Inside the hollow side walls of a laser cutter's bed, 161 mm wide and 536 mm high between their plates, cross members are needed that keep the section square without blocking it. Up to 0.35 m³/s of fume flows along the wall, and the dust that settles on its floor is raked out lengthwise. The deck on top carries a guide rail and a gear rack, and on the other face of the inner plate two ledges, 249 to 261 and 434 to 446 mm above the floor, take pallet wheels of up to 2.9 kN about 70 mm out from the plate. Each machine has eight such places, which makes 960 pieces a year.

The rib has to be stiff at the top and absent at the bottom, so I make it a portal: a 12 mm S235 plate, 161 x 536 mm, with a window open to the floor. It is cut by laser and welded in between the wall plates.

The head is 120 mm deep. It props the deck between the walls, and since it starts 416 mm up it also stands right behind the upper ledge. There a wheel tips the inner plate with 2.9 kN x 70 mm = 203 N m, which the head passes across to the outer plate.

Below it only two legs, 25 mm wide, run down the walls, one of them behind the lower ledge. With no sill between them, dust finds nothing to pile up against and the rake slides through. The window is 111 mm wide, and the full flow passes it at 0.35 / 0.0455 = 7.7 m/s.

Its upper corners have a 40 mm radius, so that the portal has no sharp notch where leg meets head.

The model, in FreeCAD:

```python
"""Wall rib.

x runs along the wall, y across it from the inner plate to the outer, z up.
Heights count from the ground under the machine: the wall's own floor lies at z = 204.
"""

import FreeCAD as App
import Part
from FreeCAD import Vector

PLATE = 12
WALL_Y = (915, 1100)
WALL_Z = (204, 740)
BOX_Y = (WALL_Y[0] + PLATE, WALL_Y[1] - PLATE)


def about(middle, size):
    return (middle - size / 2, middle + size / 2)


def block(xs, ys, zs):
    return Part.makeBox(xs[1] - xs[0], ys[1] - ys[0], zs[1] - zs[0], Vector(xs[0], ys[0], zs[0]))


def make_bulkhead():
    return block(about(0, PLATE), BOX_Y, WALL_Z)


opening = block(about(0, PLATE), (BOX_Y[0] + 25, BOX_Y[1] - 25), (0, WALL_Z[1] - 120))
opening = opening.makeFillet(40, [e for e in opening.Edges if e.BoundBox.XLength > PLATE / 2])
rib = make_bulkhead().cut(opening)  # the fume passes, and no sill holds the dust

result = rib
Part.show(result)
```
